Please design the renewable seat of a normally closed gas valve. Gas surrounds it at up to 5 bar and leaves down through it. It must pass 200 standard L/min of nitrogen with 1.5 bar at the inlet and the outlet open.

Heights count from the top of the steel block it sits in. The block has a reamed 10 mm bore, 5 deep, with its mouth opened to 11, and below that an M8 x 1 thread from 5.5 to 17.5 deep. A 7.5 x 1.5 O-ring must seal in the bore.

Above, a flat rubber pad of 7.2 mm diameter comes down to +4.0 when free, and should sink in by 0.1. It lifts 1.1. A spring presses it with 4.2 N, plus the gas. The workshop changes the seat with a socket or spanner. Dry gases, no rust, 3,000 a year.

Flow sets the hole. At 2.5 bar absolute, nitrogen passes about 28 L/min per mm², so 3.8 mm with a flow coefficient of 0.75 gives about 240 L/min. At 3.4 mm it would be 190.

The piece is turned from 316 bar, its 12 mm hexagon milled and its seat lapped. The hexagon's underside stops on the block, which fixes the seat at +4.1 and so gives the pad its 0.1 of sink.

The seat is a narrow rim, 5.5 mm outside, standing 1.1 above the hexagon. Both edges are rounded to R0.25 so that they do not cut the rubber, leaving a flat land 0.35 wide. At 5 bar the pad presses with about 12.7 N.

A 9.9 mm spigot carries the O-ring in a 7.6 mm groove, which squeezes it by 20%. Below it come a thread relief and the M8 thread.

The model, in OpenSCAD:

```openscad
// Orifice.

$fn = 96;

EDGE = 0.3;
ORIFICE_D = 3.8;
SEAT_D = 5.5;
SEAT_R = 0.25;
SEAT_Z = 4.1;
ORIFICE_HEX = 12;
ORIFICE_HEAD_D = 13.5;
ORIFICE_HEAD_H = 3;
ORIFICE_THREAD = 8;
ORIFICE_L = 13.5;
RELIEF_D = 6.6;
RELIEF_L = 1.5;
SPIGOT_D = 9.9;
SPIGOT_L = 4.5;
GROOVE_D = 7.6;
GROOVE_W = 2;
GROOVE_Z = -2.2;
eps = 0.01;

// Arc of radius r about (diameter, z), as (diameter, z) points.
function arc(d, z, r, from, to) =
    [for (a = [from:7.5:to]) [d + 2 * r * cos(a), z + r * sin(a)]];

// Half section of a round piece, as (diameter, z) points.
module section(points) {
    polygon([for (p = points) [p[0] / 2, p[1]]]);
}

ORIFICE_SHANK = [
    [RELIEF_D, -ORIFICE_L],
    [ORIFICE_THREAD, 0.7 - ORIFICE_L],
    // thread relief
    [ORIFICE_THREAD, -SPIGOT_L - RELIEF_L],
    [RELIEF_D, -SPIGOT_L - RELIEF_L],
    [RELIEF_D, -SPIGOT_L],
    // spigot with its groove
    [SPIGOT_D - 2 * EDGE, -SPIGOT_L],
    [SPIGOT_D, EDGE - SPIGOT_L],
    [SPIGOT_D, GROOVE_Z - GROOVE_W / 2],
    [GROOVE_D, GROOVE_Z - GROOVE_W / 2],
    [GROOVE_D, GROOVE_Z + GROOVE_W / 2],
    [SPIGOT_D, GROOVE_Z + GROOVE_W / 2],
    [SPIGOT_D, 0],
    // head
    [ORIFICE_HEAD_D, 0],
    [ORIFICE_HEAD_D, ORIFICE_HEAD_H]
];

// Seat, rounded at its outer edge and at the bore.
ORIFICE_SEAT = concat(
    [[SEAT_D, ORIFICE_HEAD_H]],
    arc(SEAT_D - 2 * SEAT_R, SEAT_Z - SEAT_R, SEAT_R, 0, 90),
    arc(ORIFICE_D + 2 * SEAT_R, SEAT_Z - SEAT_R, SEAT_R, 90, 180)
);

module orifice() {
    intersection() {
        rotate_extrude()
            section(concat([[ORIFICE_D, -ORIFICE_L]], ORIFICE_SHANK, ORIFICE_SEAT));

        // Hexagon across the head; the shank and the seat lie inside it.
        translate([0, 0, -ORIFICE_L - eps])
            rotate([0, 0, 30])
                cylinder(h = ORIFICE_L + SEAT_Z + 2 * eps, d = ORIFICE_HEX / cos(30), $fn = 6);
    }
}

orifice();
```
